- Job: carries the rear end of a belt idler's axle, at the left end of a sliding bridge. A second bracket on the beam's front carries the other end.
- Datum: the beam's rear face, at the axle. x outward along the beam, y backward, z up.
- Beam: 20 mm slotted profile (M5 nuts), axis at z = −12.3, ending at x = −12.
- Idler: on an M5 bolt along y; with its spacers it fills the 20 mm between the planes of the beam's two sides.
- End plate under the beam: top at z = −22.3, with an M3 threaded insert at x = 0, y = 12.
- The belt pulls toward the beam with 24 N, at worst 74 N (the motor's full 37 N in each of the two strands), shared by both brackets. It is tightened here, by about 3 mm.
- From x = 14.5 outward a cover stands in the way, open only between z = −28 and +10.7; the bridge slides along this gap.
- Dry room, in view; 5 a year.

The bracket needs an upright face in the plane of the beam's side and a foot on the plate: one angle, laser-cut from 2.28 mm stainless 304 and bent once. Part of it shows outside the cover, and stainless needs no coating there.

The web is 26 mm high, from z = −20.3 to +5.7, so it passes the cover's gap with 8 mm below and 5 above. One M5 screw holds it to the beam 19 mm inward of the axle. An M3 screw through the 15 mm wide foot keeps it from turning about the first.

The axle's hole is a 5.5 mm slot, 3 mm between centres, along the beam, so the bolt slides outward to tighten the belt.

The web is longer than the foot and hangs below the top of the bend. Relief cuts as wide as the sheet is thick, on both sides of the bend, let it fold without tearing. The web runs on to x = 51, with rounded corners and a 6.5 mm hole.

The part in FreeCAD (millimetres):

```python
"""Rear fork. The origin is in the plane of the beam's rear face, on the end plate's top, 22.28 under the axle.
x runs backward, y outward along the beam and z up, so the brief's x and y change places.
The constants count along the beam from the whole station's middle, negative outward; backward from the beam's axis; and up from the station's floor."""

import math
import FreeCAD as App
import Part
from FreeCAD import Vector

BACK, UP = Vector(0, 1, 0), Vector(0, 0, 1)
m3_clear = 3.4
m5_clear = 5.5
sheet, bend_r = 2.28, 2.5  # all bent pieces
plate_t = 3.04  # all plates that carry wheels or a motor
profile = 20
half = profile / 2
belt_t = 0.65
pulley_d = 12.22
wheel_w = 11
spacer_l = 6
end_plate_top = 180
tension = 3
beam_z = end_plate_top + half
x_idler_x = -243
fork_root, fork_tip, fork_top, fork_low, fork_r = -216, -294, 208, 182, 9
fork_hole_x, fork_screw_x = -283, -224
fork_foot, fork_foot_w, foot_screw_x, foot_screw_y = (-249, -234), 27, -243, 22
carriage_z = beam_z + wheel_w / 2 + spacer_l
housing_z = carriage_z + plate_t
housing_floor = 4.5
x_belt_z = housing_z + housing_floor - belt_t - pulley_d / 2


def outline(corners):
    """A face through corners (u, v) or (u, v, radius); the rounded corners are square."""
    points = [Vector(c[0], c[1], 0) for c in corners]
    arcs, ends = [], []
    for i, c in enumerate(corners):
        p = points[i]
        if len(c) > 2:
            r = c[2]
            a = (points[i - 1] - p).normalize()
            b = (points[(i + 1) % len(points)] - p).normalize()
            start, end = p + a * r, p + b * r
            middle = p + (a + b) * (r * (1 - 1 / math.sqrt(2)))
            arcs.append(Part.Arc(start, middle, end).toShape())
            ends.append((start, end))
        else:
            arcs.append(None)
            ends.append((p, p))
    edges = []
    for i, arc in enumerate(arcs):
        if arc:
            edges.append(arc)
        edges.append(Part.LineSegment(ends[i][1], ends[(i + 1) % len(ends)][0]).toShape())
    return Part.Face(Part.Wire(edges))


def slot(u, v, d, length):
    """A cutter for a slot along v, length between the centres of its ends."""
    r, low, high, z = d / 2, v - length / 2, v + length / 2, -1
    a, b = Vector(u + r, low, z), Vector(u + r, high, z)
    c, e = Vector(u - r, high, z), Vector(u - r, low, z)
    wire = Part.Wire([
        Part.LineSegment(a, b).toShape(),
        Part.Arc(b, Vector(u, high + r, z), c).toShape(),
        Part.LineSegment(c, e).toShape(),
        Part.Arc(e, Vector(u, low - r, z), a).toShape(),
    ])
    return Part.Face(wire).extrude(UP * (sheet + 2))


bend_out = bend_r + sheet


def leg(corners, holes):
    """A flat leg with holes (u, v, d) and slots (u, v, d, length along v)."""
    shape = outline(corners).extrude(UP * sheet)
    for u, v, d, *length in holes:
        if length:
            shape = shape.cut(slot(u, v, d, length[0]))
        else:
            shape = shape.cut(Part.makeCylinder(d / 2, sheet + 2, Vector(u, v, -1)))
    return shape


def bent(foot, web, span):
    """Both legs are drawn from the bend's tangent line outward (u), along the bend (v)."""
    foot_place = App.Placement(Vector(bend_out, 0, 0), App.Rotation())
    web_place = App.Placement(Vector(bend_out - bend_r, 0, bend_out), App.Rotation(BACK, -90))
    edge = Part.Face(Part.makePolygon([
        Vector(bend_out, span[0], 0),
        Vector(bend_out, span[1], 0),
        Vector(bend_out, span[1], sheet),
        Vector(bend_out, span[0], sheet),
        Vector(bend_out, span[0], 0),
    ]))
    bend = edge.revolve(Vector(bend_out, 0, bend_out), BACK, 90)
    foot = foot.transformed(foot_place.toMatrix())
    web = web.transformed(web_place.toMatrix())
    return foot.fuse(bend).fuse(web).removeSplitter()


def tab(length, v0, v1, r=2):
    return [(0, v0), (length, v0, r), (length, v1, r), (0, v1)]


def fork_legs(side):
    """The bracket behind (1) or in front of (-1) the beam. v is the distance from the idler's axis, outward on the rear one and inward on the front one."""
    u = lambda z: z - end_plate_top - bend_out
    v = lambda x: -side * (x - x_idler_x)
    near, far, mid = v(fork_foot[1]), v(fork_foot[0]), u((fork_top + fork_low) / 2)
    foot = leg(tab(fork_foot_w - half - bend_out, *sorted((near, far))), [(foot_screw_y - half - bend_out, v(foot_screw_x), m3_clear)])
    relief = side * sheet
    web = leg([(0, near), (0, far), (1.5, far), (1.5, far + relief), (u(fork_low), far + relief), (u(fork_low), v(fork_tip), fork_r), (u(fork_top), v(fork_tip), fork_r),
               (u(fork_top), v(fork_root), 3), (u(fork_low), v(fork_root), 3), (u(fork_low), near - relief), (1.5, near - relief), (1.5, near)],
              [(mid, v(fork_hole_x), 6.5), (u(beam_z), v(fork_screw_x), m5_clear), (u(x_belt_z), 0, m5_clear, tension)])
    return foot, web, tuple(sorted((near, far)))


result = bent(*fork_legs(1))
Part.show(result)
```
